- Circuit board inside a hand-posed controller: it carries four potentiometers as leg pivots and gathers the signals of eight more.
- Datum: board centre; x across, y forward.
- Pivots at (±33, ±28). Each has three pins at 2.5 mm pitch, 7 mm inward of its shaft, and two lugs 8.8 mm apart along y. Bodies reach 5.5 mm outward of the shaft.
- Screw bosses below at (±17, ±28), for 2.9 mm screws.
- Room: lugs of the housing begin at x = ±40.8 (y = −4), y = 46.4 and y = −48.8.
- Two 5 mm lamps at x = ±12, bases at y = 51, leads 2.54 mm apart, each with a resistor.
- 24 wires, 1.4 mm over the insulation, come from moving legs, half from each side.
- 16 connections at 2.54 mm pitch go to a controller board by plug-in jumpers.
- Legs push on the pivots by hand. A socket in the housing over each pivot, 26 to 31 mm above the board, takes the leg's tilt. 5 V, indoors, 20 a year.

The pivots fix most of this board. Their bodies reach x = ±38.5, so it is 78 mm wide, which still clears the housing's side lugs. It is 76 mm long, enough to bring the lamps' pads to y = 35.5, from where their leads run forward.

I choose 1.6 mm FR4, etched on both sides, drilled, and plated through at the pads, because the pivots and the header are soldered below and the wires above. Perforated board has a 2.54 mm grid, which the lugs, 8.8 mm apart, don't fit, and it would mean wiring every track by hand twenty times a year. The pivots' lugs go through 2.2 mm holes and are soldered, so the pins aren't left to carry a push on a leg.

Moving wires break at their solder joints. Each of the 24 therefore goes down through a plain 1.7 mm hole and comes up 8.5 mm further on into its 1 mm pad, so that the board takes the pull. The holes for each leg lie on its own side. One row of 16 header pins near the middle takes the jumpers: twelve signals, two lamps, 5 V and ground.

The model, in CadQuery:

```python
"""Sensor board, its underside on z = 0.

The places of legs and sensors count z from 16 mm lower; the board takes only their x and y.
The pivots are the swing sensors. Lift and knee sensors sit further out, on the links of each leg: hip, middle and tip.
"""

import cadquery as cq

SWING_X, SWING_Y = 33, 28  # the four upright axes
LEGS = {"A": (-1, 1), "B": (1, 1), "C": (-1, -1), "D": (1, -1)}
EYE_X = 12
POT_PIN_X = 7
POT_PIN_PITCH = 2.5
POT_LUG_PITCH = 8.8
BOARD_WIDTH, BOARD_LENGTH, BOARD_CORNER, BOARD_T = 78, 76, 9, 1.6
BOARD_SCREWS, BOARD_HOLE = [(x * 17, y * 28) for y in (1, -1) for x in (-1, 1)], 3.2
PITCH = 2.54
PIN_HOLE = 1
POT_LUG_HOLE = 2.2
HEADER_X = -5.5
HEADER_Y = 7.5
HEADER_PINS = 16
LACING = {"lift": ((33, 2.5), (0, 1)), "knee": ((36.5, 16.5), (-1, 0))}
LACING_SPAN, RELIEF_HOLE = 8.5, 1.7
LED_PAD_Y = 35.5
RESISTOR_X, RESISTOR_Y, RESISTOR_HOLE = (10, 5), 20, 0.8

POTS = [(joint, leg) for joint in ("lift", "knee") for leg in LEGS]
POT_PINS = (-POT_PIN_PITCH, 0, POT_PIN_PITCH)
HEADER_PADS = [(HEADER_X, HEADER_Y + (k - (HEADER_PINS - 1) / 2) * PITCH) for k in range(HEADER_PINS)]
LED_PADS = [(side * EYE_X + k * PITCH / 2, LED_PAD_Y) for side in (1, -1) for k in (-1, 1)]
RESISTOR_PADS = [(x, RESISTOR_Y + k * PITCH) for x in RESISTOR_X for k in (0, 4)]


def relief_holes(joint, leg, onward=0):
    """Holes that take the pull and the bending of an outer sensor's three wires off their pads: 5 V, wiper, ground."""
    (side, end), ((x, y), (dx, dy)) = LEGS[leg], LACING[joint]
    return [(side * (x + onward * dx + k * PITCH * dy), end * (y + onward * dy - k * PITCH * dx)) for k in (-1, 0, 1)]


def wire_pads(joint, leg):
    return relief_holes(joint, leg, LACING_SPAN)


def pot_pads(leg):
    """Holes for a swing sensor's three pins and for its two lugs."""
    side, end = LEGS[leg]
    x, y = side * SWING_X, end * SWING_Y
    return [(x - side * POT_PIN_X, y + pin) for pin in POT_PINS], [(x, y + k * POT_LUG_PITCH / 2) for k in (-1, 1)]


wires = [hole for wired in POTS for hole in wire_pads(*wired)]
reliefs = [hole for wired in POTS for hole in relief_holes(*wired)]
pins, lugs = ([pad for leg in LEGS for pad in pot_pads(leg)[k]] for k in (0, 1))

board = (
    cq.Workplane("XY")
    .box(BOARD_WIDTH, BOARD_LENGTH, BOARD_T, centered=(True, True, False))
    .edges("|Z")
    .fillet(BOARD_CORNER)
)
for d, spots in (
    (BOARD_HOLE, BOARD_SCREWS),
    (PIN_HOLE, [*HEADER_PADS, *LED_PADS, *wires, *pins]),
    (POT_LUG_HOLE, lugs),
    (RESISTOR_HOLE, RESISTOR_PADS),
    (RELIEF_HOLE, reliefs),
):
    board = board.faces(">Z").workplane(origin=(0, 0, 0)).pushPoints(spots).hole(d)

result = board
```
